A spur gear is needed at each end of a 1:1 train in a robot's wrist, 800 a year in all. Take the outer face of the shaft's end bearing as zero. The bearing's inner ring is 19 mm across, and round it a 95 mm gear turning at another speed ends flush at zero. The mating idler, module 2.5 with 36 teeth, lies 90 mm away and spans 3 to 23 mm. The shaft is 14.99 mm thick and ends at 22.5 mm, with an M6 thread in its end and a key 5 mm wide, standing 2 mm high, from 4.5 to 20.5 mm. Peak torque is 30 Nm and speed 3,000 rpm, in grease.

A ratio of 1:1 at 90 mm centres fixes 36 teeth of module 2.5, and a blank 95 mm across. The peak tooth load is only 30 / 0.045 = 670 N, so wear over long shifts matters more than strength. That points to 16MnCr5: turned, hobbed, case-hardened and ground in the bore.

A collar 19 mm across and 3 mm long stands on the bearing's inner ring. It lifts the teeth clear of the gear below and never touches the outer ring. The gear ends at 23 mm, 0.5 mm beyond the shaft, so a washer and screw in the shaft's end pull gear, ring and shoulder tight together.

The bore is 15.01 mm, a sliding fit. The keyway runs right through for broaching and cuts through the thin collar, which does no harm because the collar only carries the clamping force.

The part in build123d (millimetres):

```python
"""A6 gear. The outer face of the shaft's end bearing, zero in the brief, lies at z = 156 here."""

import math
from typing import NamedTuple
from build123d import *

X, Y, Z = Vector(1, 0, 0), Vector(0, 1, 0), Vector(0, 0, 1)
EDGE = 0.5  # chamfer on turned edges
PITCH = {3: 0.5, 4: 0.7, 5: 0.8, 6: 1, 8: 1.25, 10: 1.5, 12: 1.75, 16: 2, 20: 2.5}
POINT = 0.3  # height of a 118 degree drill point, in diameters


def polar(r, angle):
    return r * math.cos(math.radians(angle)), r * math.sin(math.radians(angle))


def corners(dx, dy, x=0, y=0):
    return [(x + i * dx, y + j * dy) for i, j in ((1, 1), (-1, 1), (-1, -1), (1, -1))]


def face(origin, normal, across=None):
    """A plane whose normal points out of the metal."""
    normal = Vector(normal)
    return Plane(origin, across or (Y if abs(normal.X) > 0.9 else X), normal)


def level(z, way=1):
    return face((0, 0, z), Z * way)


def outline(points, radius=0, on=Plane.XY):
    """A sketch: a polygon with rounded corners."""
    sketch = Face(Wire.make_polygon([(*p, 0) for p in points]))
    if sketch.normal_at().Z < 0:
        sketch = Face(Wire.make_polygon([(*p, 0) for p in reversed(points)]))
    return on * (sketch.fillet_2d(radius, sketch.vertices()) if radius else sketch)


def belt(a, ra, b, rb, on=Plane.XY):
    """A sketch: two circles and their common tangents."""
    a, b = Vector(*a), Vector(*b)
    way = math.degrees(math.atan2((b - a).Y, (b - a).X))
    spread = math.degrees(math.acos((ra - rb) / (b - a).length))
    first = [a + Vector(*polar(ra, way + t)) for t in (spread, 180, -spread)]
    second = [b + Vector(*polar(rb, way + t)) for t in (-spread, 0, spread)]
    return on * Face(Wire([Edge.make_three_point_arc(*first), Edge.make_line(first[2], second[0]),
                           Edge.make_three_point_arc(*second), Edge.make_line(second[2], first[0])]))


def half_section(points, on=Plane.XY, radius=0):
    """A sketch of (radius, height) points, to be revolved about the plane's normal. radius rounds the corners that lie off the axis."""
    sketch = outline(points)
    return on * (Plane.XZ * (sketch.fillet_2d(radius, [v for v in sketch.vertices() if v.X > 0]) if radius else sketch))


def spin(points, on=Plane.XY, mode=Mode.ADD, radius=0):
    revolve(half_section(points, on, radius), Axis(on.origin, on.z_dir), mode=mode)


def stepped(start, outside, inside=(), edge=EDGE):
    """Half section of a turned piece from (diameter, up to height) steps, its outer corners chamfered where the step leaves room."""
    def run(steps, sign):
        points, z = [], start
        for k, (d, end) in enumerate(steps):
            r = d / 2
            for z_at, way, other in ((z, 1, k - 1), (end, -1, k + 1)):
                rise = sign * (d - steps[other][0]) / 2 if 0 <= other < len(steps) else 9
                corner = [(r - sign * edge, z_at), (r, z_at + way * edge)][::way]
                points += corner if d and rise > 2 * edge else [(r, z_at)]
            z = end
        return points
    return run(outside, 1) + run(inside or [(0, outside[-1][1])], -1)[::-1]


class Holes(NamedTuple):
    """Drilled holes in a face. tap: (size, length of thread); sink: (diameter, depth) of a counterbore; fine: a pitch that isn't the coarse one; cone: diameter of a countersink."""
    face: Plane
    spots: list
    d: float
    depth: float
    tap: tuple = None
    sink: tuple = None
    reamed: bool = False
    fine: float = None
    cone: float = None

    @property
    def pitch(self):
        return self.fine or PITCH[self.tap[0]]

    def places(self):
        """Where the head of a screw bears."""
        return [self.face.location * Pos(x, y, -self.sink[1] if self.sink else 0) for x, y in self.spots]

    def threads(self):
        ends = [(self.face.from_local_coords((x, y, 0)), self.face.from_local_coords((x, y, -self.tap[1]))) for x, y in self.spots]
        return [{"male": False, "d": self.tap[0], "pitch": self.pitch, "from": list(a), "to": list(b)} for a, b in ends]


def drill(*groups):
    tools = []
    for h in groups:
        mouth, length = h.sink or h.tap or (h.d, 0)
        step = [(mouth / 2, -length), (h.d / 2, -length)] if length else []
        if h.cone:
            mouth, step = h.cone, [(h.cone / 2, 0), (h.d / 2, (h.d - h.cone) / 2)]
        section = [(0, 1), (mouth / 2, 1), *step, (h.d / 2, -h.depth), (0, -h.depth - POINT * h.d)]
        tool = Solid.revolve(half_section(section), 360, Axis.Z)
        tools += [h.face.location * Pos(x, y) * tool for x, y in h.spots]
    add(tools, mode=Mode.SUBTRACT)


BACKLASH, KEY_PLAY = 0.16, 0.07  # the keyways of hubs are D10, so that they slide onto their keys
KEYS = {15: (5, 3, 2), 24: (8, 4, 3), 25: (8, 2.5, 2.5), 32: (10, 5, 3), 50: (14, 4, 2)}  # by shaft: width, depth in the shaft, height above it; DIN 6885, low form on tubes


class Teeth(NamedTuple):
    module: float
    count: int
    low: float
    high: float

    @property
    def outside(self):
        return self.module * (self.count + 2)


class Keyway(NamedTuple):
    shaft: float
    low: float
    high: float

    @property
    def width(self):
        return KEYS[self.shaft][0] + KEY_PLAY

    @property
    def reach(self):
        return self.shaft / 2 + KEYS[self.shaft][2] + 0.3


def tooth_gap(module, count):
    """One flank of a gap that is centred on x, from the root to beyond the tip: 20 degree involute."""
    pitch, pressure = module * count / 2, math.radians(20)
    base, root = pitch * math.cos(pressure), pitch - 1.25 * module
    involute = lambda a: math.tan(a) - a
    half = lambda r: (math.pi * module / 4 + BACKLASH / 2) / pitch - involute(pressure) + involute(math.acos(min(base / r, 1)))
    start = max(base, root + 0.4 * module)
    radii = [start + (pitch + 1.25 * module - start) * k / 4 for k in range(5)]
    return [polar(root, math.degrees(half(start) - 0.12 * module / root)), *[polar(r, math.degrees(half(r))) for r in radii]]


def hob(t):
    flank = [Vector(*q) for q in tooth_gap(t.module, t.count)]
    other = [Vector(q.X, -q.Y) for q in flank]
    gap = Face(Wire([Edge.make_line(other[0], flank[0]), Edge.make_line(*flank[:2]), Edge.make_spline(flank[1:]), Edge.make_line(flank[-1], other[-1]),
                     Edge.make_spline(other[:0:-1]), Edge.make_line(*other[1::-1])]))
    extrude([Pos(0, 0, t.low) * Rot(0, 0, (k + 0.5) * 360 / t.count) * gap for k in range(t.count)], t.high - t.low, dir=Z, mode=Mode.SUBTRACT)


def broach(k):
    extrude(outline(corners(k.reach / 2, k.width / 2, k.reach / 2), on=level(k.low)), k.high - k.low, mode=Mode.SUBTRACT)


def keyseat(shaft, middle, length):
    width, depth, _ = KEYS[shaft]
    ends = [(0, middle + s * (length - width) / 2) for s in (-1, 1)]
    extrude(belt(ends[0], width / 2, ends[1], width / 2, Plane.YZ.offset(shaft / 2 - depth)), depth + 2, dir=X, mode=Mode.SUBTRACT)


class Gear(NamedTuple):
    """A turned blank from start: outside and inside steps, teeth, a keyway, a keyseat (shaft, middle, length), the diameters that are ground, and a set screw's hole."""
    start: float
    outside: list
    inside: list
    teeth: Teeth
    keyway: Keyway = None
    seat: tuple = None
    ground: tuple = ()
    set_screw: Holes = None


MODULE = 2.5
WRIST_TEETH = 36
WRIST_BLANK = MODULE * (WRIST_TEETH + 2)
A6_GEAR = Gear(156, [(19, 159), (WRIST_BLANK, 179)], [(15.01, 179)], Teeth(MODULE, WRIST_TEETH, 159, 179), Keyway(15, 156, 179), ground=(15.01,))
g = A6_GEAR

with BuildPart() as p:
    spin(stepped(g.start, g.outside, g.inside))
    hob(g.teeth)
    if g.keyway:
        broach(g.keyway)
    if g.seat:
        keyseat(*g.seat)
    if g.set_screw:
        drill(g.set_screw)

result = p.part
```
